- Dark face panel on a robot's round head. It holds two eye covers and hides what lies behind them.
- Datum: the head's vertical axis, and the plane of the head's seam, 2 mm below the head shell's rim.
- Head shell: outside radius 177 mm at the seam, narrowing towards 169 mm at 136 mm up, where a 66 mm round leads into the roof. The panel is bonded on its outside.
- Eye covers: 59.8 × 97.8 × 3 mm, upright, centred 63 mm each side and 70 mm up, backs 139 mm ahead of the axis. The shell has 65 × 103 mm windows there.
- Right eye: a camera looks through a 48 mm glass and tilts 10° down to 30° up.
- Left eye: a lamp board with two screws 80 mm apart, one above the other, its front 126 mm ahead of the axis.
- Keep clear of the side lamps: 58 × 88 mm, 79° round from the front, 67 mm up.
- Outdoors; 100 a year.

A curved skin with two deep pockets and screw posts would need a complicated mould. For 100 pieces I sinter it in PA12, then smooth and paint it.

The skin is 2 mm thick and follows the head shell with 0.1 mm left for adhesive. Its outline spreads into a brow that ends above the side lamps.

Each eye sits in a pocket with 2 mm walls. The pocket is 64 × 102 mm outside, so it drops into the shell's window with 0.5 mm all round and places the mask. The floor is a 4 mm ledge for the flat cover. Its 52 × 68 mm opening leaves 4 mm of ledge at the sides and 15 mm at top and bottom, and clears the 48 mm glass.

Behind the left eye two 7 mm posts reach back to the lamp board. Their 2.3 mm holes take thread-forming screws.

The part in FreeCAD (millimetres):

```python
"""Mask. Heights are from the ground, with the head's seam at z = 1321; the head faces -y, and its left is +x."""

import math
import FreeCAD as App
import Part
from FreeCAD import Vector

BOND = 0.1  # adhesive line
LAMP_HOLES = 80
HEAD_SEAM = 1321
CROWN_Z = 1492
CROWN = ((177, HEAD_SEAM, 0), (169, 1457, 66), (66, CROWN_Z, 60), (0, CROWN_Z, 0))
MASK_T = 2
MASK = ((0, 1372), (4.5, 1360), (7.5, 1335), (19, 1333), (31, 1340), (43, 1355), (52, 1368), (57, 1396), (63, 1426), (78, 1438), (62, 1450), (28, 1450), (0, 1450))  # bearing, z
EYE_X = 63
EYE_Z = 1391
EYE_Y = -139
EYE = (60, 98)


def polar(radius, degrees):
    return radius * math.cos(math.radians(degrees)), radius * math.sin(math.radians(degrees))


def prism(outline, start, end):
    """An outline in the XZ plane, extruded toward the front between two distances from the head's axis."""
    return Part.Face(outline.translated(Vector(0, -start, 0))).extrude(Vector(0, start - end, 0))


def peg(d, start, end, at):
    return Part.makeCylinder(d / 2, end - start, Vector(at[0], -start, at[1]), Vector(0, -1, 0))


def outlined(points, radii):
    """A closed polygon with its corners rounded."""
    corners = []
    for i, (p, radius) in enumerate(zip(points, radii)):
        a = (points[i - 1] - p).normalize()
        b = (points[(i + 1) % len(points)] - p).normalize()
        half = a.getAngle(b) / 2
        reach = radius / math.tan(half)
        middle = p + (a + b).normalize() * (radius / math.sin(half) - radius)
        corners.append((p + a * reach, middle, p + b * reach, radius))
    edges = []
    for (start, middle, end, radius), following in zip(corners, corners[1:] + corners[:1]):
        if radius:
            edges.append(Part.Arc(start, middle, end).toShape())
        edges.append(Part.LineSegment(end, following[0]).toShape())
    return Part.Wire(edges)


def rounded(width, height, radius, at=(0, 0)):
    x, z = at
    w, h = width / 2, height / 2
    points = [Vector(x - w, 0, z - h), Vector(x + w, 0, z - h), Vector(x + w, 0, z + h), Vector(x - w, 0, z + h)]
    return outlined(points, [radius] * 4)


def bowl(inset=0):
    """The solid body within the head shell's outside, which a negative inset makes larger; it runs on past the head's seam."""
    points = [Vector(0, r, z) for r, z, _ in CROWN]
    points[0] = points[0] + (points[0] - points[1]).normalize() * 20
    ways = [(b - a).normalize() for a, b in zip(points, points[1:])]
    points = [p + Vector(0, -(a + b).z, (a + b).y) * (inset / (1 + a.dot(b))) for p, a, b in zip(points, [ways[0], *ways], [*ways, ways[-1]])]
    points.append(Vector(0, 0, points[0].z))
    radii = [radius - inset if radius else 0 for _, _, radius in CROWN] + [0]
    return Part.Face(outlined(points, radii)).revolve(Vector(0, 0, 0), Vector(0, 0, 1), 360)


def eye_outline(grow, x=0, z=0):
    return rounded(EYE[0] + 2 * grow, EYE[1] + 2 * grow, EYE[0] / 2 - 1 + grow, (x, z))


def lamp_posts(start, places, length=45):
    """Posts for the screws of a lamp board that lies at this distance from the head's axis."""
    posts = [peg(7, start, start + length, at).cut(peg(2.3, start, start + 8.6, at)) for at in places]
    return Part.makeCompound(posts)


def mask_cone():
    """The mask's outline, carried out through the head's wall from a point behind the head's axis."""
    head = bowl()
    points = []
    for bearing, z in MASK:
        ray = Part.makeLine(Vector(0, 0, z), Vector(300, 0, z))
        hit = max(v.X for v in ray.common(head).Vertexes)
        y, x = polar(hit, bearing)
        points.append(Vector(x * 240 / (40 + y), -240, (z - EYE_Z) * 240 / (40 + y)))
    points = points[:-1] + [Vector(-p.x, p.y, p.z) for p in points[-2:0:-1]]
    outline = outlined(points, [7] * len(points))
    sections = []
    for f in (0.2, 1):
        scale = App.Matrix()
        scale.scale(f, f, f)
        section = outline.transformGeometry(scale)
        sections.append(Part.Wire(section.Wires[0]).translated(Vector(0, 40, EYE_Z)))
    return Part.makeLoft(sections, True, True)


floor = -EYE_Y
part = bowl(-MASK_T - BOND).cut(bowl(-BOND)).common(mask_cone())
for x in (-EYE_X, EYE_X):
    part = part.fuse(prism(eye_outline(2, x, EYE_Z), floor - 4, 200).common(bowl(-MASK_T))).removeSplitter()
    part = part.cut(prism(eye_outline(0, x, EYE_Z), floor, 200))
    part = part.cut(prism(rounded(52, 68, 20, (x, EYE_Z)), floor - 5, 200))
posts = lamp_posts(floor - 13, [(EYE_X, EYE_Z + s * LAMP_HOLES / 2) for s in (-1, 1)], 10)
part = part.multiFuse(posts.Solids)

result = part.removeSplitter()
Part.show(result)
```
